A toy robot's right hand is a closed fist that glows from within, and this is its lower half. Take the outer face of the arm's wrist wall, on the hand's axis, as datum: the wall is 1.4 mm thick and its opening 18.6 mm wide and 8.9 deep on this side of the split, slightly squarer than an ellipse; a 5 mm LED, 8.6 long with a 5.8 mm flange 1 thick, lies on the axis with its leads running back into the arm. The upper half brings a 2 mm peg that stands 4 mm over the split, 22.6 mm ahead of the datum and 2 mm toward the body; the hand must stay in the wrist under a 90 N pull or a 50 N push, may reach 35 mm ahead of the datum, and is needed 100,000 times a year.

The whole hand has to light up, so I mould it in clear-blue ABS as a hollow shell, nominally 1.2 mm thick, rather than put a small lens in an opaque fist.

The wrist joint is a groove. Two flanges, 0.8 mm proud of the neck, stand 1.8 mm apart and straddle the 1.4 mm wrist wall. The arm closing round them locks the hand without a screw. The neck keeps the opening's squarish section, so the fist can't turn.

For the LED, a rib and the neck's end wall leave a slot of 1.15 mm for its 1 mm flange; a 5.2 mm half-hole takes the body, and a smaller one lets the leads out. The lamp just drops in before the halves are joined.

A boss with a 2.15 mm hole receives the other half's peg, and glue closes the seam. Fingers and palm are hollow, while the thumb's hooked tip is solid, as a core would be too thin there.

The part in CadQuery (millimetres):

```python
"""Right fist bottom."""

from math import atan2, cos, dist, hypot, pi, radians, sin, tan
import cadquery as cq

ARM_WALL = 1.4
FIST_WALL = 1.2
DRAFT = 1.5
RIB_DRAFT = 0.6
PALM = ((-27, -6, -0.4, 4.6, 2.4), (-25, -8.4, 2.8, 7.8, 2.4), (-20.5, -10.4, 6, 9.6, 2.4), (-15, -12, 8, 10.4, 2.4), (-9, -12.8, 8.7, 10.9, 2.3),
        (-5, -11.6, 8.6, 10, 2.1), (-2.6, -9.4, 8.4, 8.4, 2))
MIDDLE_FINGER = ((-19, -18, 2), (-14.2, -24.8, 3), (-9.5, -28, 2.5), (-2.4, -27.8, 2.5), (2, -20, 3), (-2, -9, 2), (-16.4, -10, 3)), 5.2
LITTLE_FINGER = ((-14.4, -19.6, 2), (-10.4, -26.2, 2.5), (-2.4, -26, 2.5), (1, -19, 3), (-3, -10, 2), (-13.4, -11, 3)), 10
THUMB = ((-2, -12, -6.4, 8.6, 2.2), (6, -14.4, -3.8, 13, 2.2), (13, -14.8, -5.6, 12.8, 2.2), (17.6, -16.6, -6.8, 12, 2.2), (20, -18.8, -8.8, 9, 2.2),
         (21.4, -17, -12, 3.6, 2.2))
THUMB_ROOM_END = -15  # the thumb's hooked tip is solid from here on
CUFF_HALF, CUFF_HIGH, CUFF_FLANGE, CUFF_END, FIST_PEG = 9.2, 8.8, 0.8, 3, (-2, -22.6)
PEG_D = 2
PEG_HOLE = 2.15
LED_FLANGE = 1
LED_SEAT = 5.2


def deepened(run, factor, more=0.0):
    """The same rows with other depths."""
    return tuple((*row[:3], factor * row[3] + more, row[4]) for row in run)


def eased(run):
    """Rows at even steps on a curve that passes through the given ones and never overshoots them."""
    if len(run) == 2:
        return list(run)
    spans = list(zip(run, run[1:]))
    steps = [hypot(b[0] - a[0], max(abs(v - u) for u, v in zip(a[1:4], b[1:4]))) for a, b in spans]
    rates = [[(v - u) / h for u, v in zip(a, b)] for (a, b), h in zip(spans, steps)]
    slopes = [rates[0], *([2 * p * q / (p + q) if p * q > 0 else 0 for p, q in zip(a, b)] for a, b in zip(rates, rates[1:])), rates[-1]]
    rows, count = [], max(round(sum(steps) / 4), 6)
    for i in range(count + 1):
        s, k = i * sum(steps) / count, 0
        while k < len(steps) - 1 and s > steps[k]:
            s, k = s - steps[k], k + 1
        t, h = s / steps[k], steps[k]
        rows.append(tuple((1 + 2 * t) * (1 - t) ** 2 * a + t * (1 - t) ** 2 * h * p + t * t * (3 - 2 * t) * b + t * t * (t - 1) * h * q
                          for a, b, p, q in zip(run[k], run[k + 1], slopes[k], slopes[k + 1])))
    return rows


def laid(run, grow):
    """The rows of a body whose whole surface is moved out by grow."""
    run = eased(run)
    leans = [pi / 2, *(atan2(b[3] - a[3], b[0] - a[0]) for a, b in zip(run, run[1:])), -pi / 2]
    shifts = [-grow * (sin(a) + sin(b)) / (1 + cos(a - b)) for a, b in zip(leans, leans[1:])]
    shifts[0], shifts[-1] = -grow, grow
    rows = []
    for k, (row, shift) in enumerate(zip(run, shifts)):
        a, b = run[max(k - 1, 0)], run[min(k + 1, len(run) - 1)]
        rates = [(v - u) / (b[0] - a[0]) for u, v in zip(a[1:4], b[1:4])]
        rows.append((row[0] + shift, *(v + shift * r + way * grow * hypot(1, r) for v, r, way in zip(row[1:4], rates, (-1, 1, 1))), row[4]))
    return [r for r in rows if r[2] - r[1] > 1 and r[3] > 0.5 and (r in (rows[0], rows[-1]) or rows[0][0] < r[0] < rows[-1][0])]


def arch(y, x0, x1, high, full, lean):
    """A section over the seam, drafted at its feet. full: 2 is half an ellipse, 4 nearly square."""
    k, mid = (8 * 2 ** (-1 / full) - 4) / 3, (x0 + x1) / 2
    half, slope = (x1 - x0) / 2, k * high * tan(radians(DRAFT))
    poles = [(-half, 0), (slope - half, k * high), (-k * half, high), (k * half, high), (half - slope, k * high), (half, 0)]
    a, b, c, d, e, f = (cq.Vector(mid + x, y + lean * z, z) for x, z in poles)
    return cq.Edge.makeSpline([a, (c + d) * 0.5, f], tangents=[(b - a) * 3, (d - c) * 1.5, (f - e) * 3], parameters=[0, 1, 2], scale=False)


def hull(run, grow=0.0):
    """Half a body, lofted along y through its rows and standing on the seam. Both ends have draft."""
    rows = laid(run, grow)
    low, top = rows[0][0], rows[-1][0]
    arches = [arch(*row, tan(radians(0.7)) * (low + top - 2 * row[0]) / (top - low)) for row in rows]
    if len(arches) == 2:
        skin = cq.Face.makeRuledSurface(*arches)
    else:
        loft = cq.Solid.makeLoft([cq.Wire.assembleEdges([edge]) for edge in arches])
        skin = next(face for face in loft.Faces() if face.geomType() == "BSPLINE")
    ends = [arches[0], arches[-1]]
    feet = [cq.Edge.makeLine(end.startPoint(), end.endPoint()) for end in ends]
    rim = [edge for edge in skin.Edges() if abs(edge.positionAt(0.5).z) < 1e-4]
    flats = [cq.Face.makeFromWires(cq.Wire.assembleEdges(edges)) for edges in (*zip(ends, feet), rim + feet)]
    return cq.Solid.makeSolid(cq.Shell.makeShell([skin, *flats]))


def inset(corners, by):
    """The outline moved inward."""
    moved = []
    for a, b, c in zip(corners[-1:] + corners, corners, corners[1:] + corners[:1]):
        p, q = atan2(b[1] - a[1], b[0] - a[0]), atan2(c[1] - b[1], c[0] - b[0])
        mitre = by / (1 + cos(p - q))
        moved.append((b[0] - mitre * (sin(p) + sin(q)), b[1] + mitre * (cos(p) + cos(q)), max(b[2] - by * sin(q - p), 0.3)))
    return moved


def ring(outline, by, z):
    """The outline's sides and round corners, moved inward, at a height z."""
    corners, curves = inset(outline, by), []
    between = lambda a, b, t: cq.Vector(a[0] + (b[0] - a[0]) * t, a[1] + (b[1] - a[1]) * t, z)
    share = lambda a, b: min(a[2] / dist(a[:2], b[:2]), 0.45)
    for a, b, c in zip(corners, corners[1:] + corners, corners[2:] + corners):
        first, last = share(a, b), 1 - share(b, a)
        side = [between(a, b, first + (last - first) * j / 3) for j in range(4)]
        curves.append(cq.Edge.makeBezier(side))
        curves.append(cq.Edge.makeBezier([side[-1], cq.Vector(b[0], b[1], z), between(b, c, share(b, c))]))
    return curves


def stack(outline, *levels):
    """A solid ruled through rings of (inset, height)."""
    rings = [ring(outline, *level) for level in levels]
    walls = [cq.Face.makeRuledSurface(a, b) for low, high in zip(rings, rings[1:]) for a, b in zip(low, high)]
    caps = [cq.Face.makeFromWires(cq.Wire.assembleEdges(curves)) for curves in (rings[0], rings[-1])]
    return cq.Solid.makeSolid(cq.Shell.makeShell(walls + caps))


def rib(half, y0, y1, high, lean=RIB_DRAFT):
    """A rib or pocket across x, of these sizes at the seam, and wider toward its root."""
    more = high * tan(radians(lean))
    return cq.Workplane("YZ").polyline([(y0, 0), (y1, 0), (y1 + more, high), (y0 - more, high)]).close().extrude(half, both=True)


def barrel(start, end, radius):
    """Half a turned body along y, whose end faces have draft."""
    return (
        cq.Workplane("XZ", origin=(0, start - 1, 0))
        .moveTo(-radius, 0)
        .threePointArc((0, radius), (radius, 0))
        .close()
        .extrude(-(end - start + 2))
        .intersect(rib(radius + 1, start, end, radius + 1, lean=-RIB_DRAFT))
    )


def cuff(start, end, more):
    """The fist's neck, a little square so that it can't turn in the wrist."""
    return hull(tuple((y, -CUFF_HALF - more, CUFF_HALF + more, CUFF_HIGH + more, 2.25) for y in (start, end)))


FIST_LAMP_Y = CUFF_END - 1.35


def finger(outline, high, less=0.0):
    return stack(outline, (less, 0), (less + 0.3, high - 1.8 - less / 2), (less + 0.7, high - 0.6 - less), (less + 1.6, high - less))


def thumb(grow=0.0):
    return cq.Workplane(obj=hull(deepened(THUMB, 0.55, 0.8), grow).rotate((0, 0, 0), (0, 0, 1), 90))


# Half the left fist, drawn above its seam. The lamp's flange lies between the end wall and a rib.
fingers = (MIDDLE_FINGER, LITTLE_FINGER)

outside = (
    cq.Workplane(obj=hull(PALM))
    .union(cq.Workplane().newObject([finger(*sizes) for sizes in fingers]))
    .union(thumb())
    .union(cq.Workplane().newObject([
        cuff(-3.2, -0.2, CUFF_FLANGE), cuff(-1, CUFF_END - 0.5, 0), cuff(ARM_WALL + 0.2, CUFF_END, CUFF_FLANGE)]))
)

# A level cut through the thumb's room, with draft
slant = tan(radians(DRAFT))
thumb_room = (
    cq.Workplane("YZ")
    .polyline([(THUMB_ROOM_END - slant, -1), (10, -1), (10, 20), (THUMB_ROOM_END + 20 * slant, 20)])
    .close()
    .extrude(40, both=True)
)

inside = (
    cq.Workplane(obj=hull(PALM, -FIST_WALL))
    .union(cq.Workplane().newObject([finger(*sizes, FIST_WALL) for sizes in fingers]))
    .union(thumb(-FIST_WALL).intersect(thumb_room))
    .union(cq.Workplane(obj=cuff(-5, FIST_LAMP_Y + 0.05, -1.9)))
    .cut(rib(12, FIST_LAMP_Y - LED_FLANGE - 1.2, FIST_LAMP_Y - LED_FLANGE - 0.1, 12))
    .union(barrel(-2, FIST_LAMP_Y - 0.5, LED_SEAT / 2).union(barrel(-2, CUFF_END + 0.2, 1.9)))
)

# The peg's post and its hole
post_r = (PEG_D + 2) / 2
post = cq.Solid.makeCone(post_r, post_r + 20 * tan(radians(RIB_DRAFT)), 20, cq.Vector(*FIST_PEG, 0), cq.Vector(0, 0, 1))
pin = cq.Workplane("XY", origin=(*FIST_PEG, -1)).circle(PEG_HOLE / 2).extrude(8)
inside = inside.cut(cq.Workplane(obj=post)).union(pin)

# Turned over, the left half drawn above the seam is the right fist's bottom
result = outside.cut(inside).rotate((0, 0, 0), (0, 1, 0), 180)
```
